On the swinging link of a waterjet head, a servo motor stands upright on a flat face and must be kept dry under constant spray of water and garnet. With the head's tilt axis as datum and x running away from it, the 40 mm square motor stands at x 69.5, may shift 2 mm either way, and rises 89.5 mm above the face; its sockets reach x 105; the opening to be sealed spans x 44 to 114, and reaches 34 mm to each side as far as x 95 and 24 mm beyond. The face is 80 mm wide and may be used out to x 120, with M3 threads at x 23 and 116, 36 mm to each side; a separate lid, 0.3 mm below the face, reaches x 37, and water fittings on the axis need everything nearer than 17 mm; 150 a year.

The cover is a deep box with no hole in its roof or walls. At this volume I pocket it from 6061-T6 billet, open side first.

Above its foot it is 98 × 78 mm outside, and it is 94 mm high in all. The room is 69.5 × 69 mm and leaves 2 mm above the motor. Walls are 4.5 mm and the roof 2.5 mm.

A foot 14 mm high carries four M3 screws. The 22 mm corner radii of the box above leave room for their heads. The screws nearest the axis stand beside the lid, so the foot runs on to x 19.

The sealing groove, 2 mm wide and 1.15 mm deep, closes at x 39.5, short of the lid. The cord therefore lies on one face all round.

The wall toward the axis is left solid, 24 mm thick. It weighs about 0.4 kg.

The model, in CadQuery:

```python
"""A motor cover. The tilt axis is at x = 0 and the link's face at z = 0; the motor stands on the side of negative x, so the brief's x is -x here."""

import cadquery as cq

EDGE = 0.8
CLEAR = {3: 3.4, 4: 4.5, 5: 5.5, 6: 6.6, 8: 9}
GROOVE_W = 2
GROOVE_H = 1.15


def pairs(xs, y):
    return [(x, side * y) for x in xs for side in (-1, 1)]


LINK_HALF = 40
COVER_FOOT_X, COVER_FOOT, COVER_X, COVER_HALF, COVER_R, COVER_H = (-120, -19), 14, (-117, -19), 39, 22, 94
COVER_ROOM, COVER_ROOF = ((-112.5, -43), 34.5, (17.5, 11)), 2.5
COVER_SEAL = ((-116.5, -40.5), 37.25, (20, 7))  # it lies on the link all round, clear of the lid
COVER_SCREWS = pairs((-116, -23), 36)


def slab(xs, half, radius, height):
    """A block about the x axis, standing on z = 0; radius is one number, or one for each end."""
    low, high = radius if isinstance(radius, tuple) else (radius, radius)
    return (
        cq.Workplane("XY")
        .center(sum(xs) / 2, 0)
        .rect(xs[1] - xs[0], 2 * half)
        .extrude(height)
        .edges("|Z").edges("<X").fillet(low)
        .edges("|Z").edges(">X").fillet(high)
    )


def inset(xs, half, radius, wall, height):
    return slab((xs[0] + wall, xs[1] - wall), half - wall, tuple(r - wall for r in radius), height)


def groove(path, height):
    return inset(*path, -GROOVE_W / 2, height).cut(inset(*path, GROOVE_W / 2, height))


screw_holes = cq.Workplane("XY").pushPoints(COVER_SCREWS).circle(CLEAR[3] / 2).extrude(COVER_FOOT)

cover = (
    slab(COVER_FOOT_X, LINK_HALF, 1, COVER_FOOT)
    .union(slab(COVER_X, COVER_HALF, COVER_R, COVER_H))
    .faces(">Z").edges().chamfer(EDGE)
    .faces("<Z").edges().chamfer(0.4)
    .cut(slab(*COVER_ROOM, COVER_H - COVER_ROOF))
    .cut(groove(COVER_SEAL, GROOVE_H))
    .cut(screw_holes)
)

result = cover
```
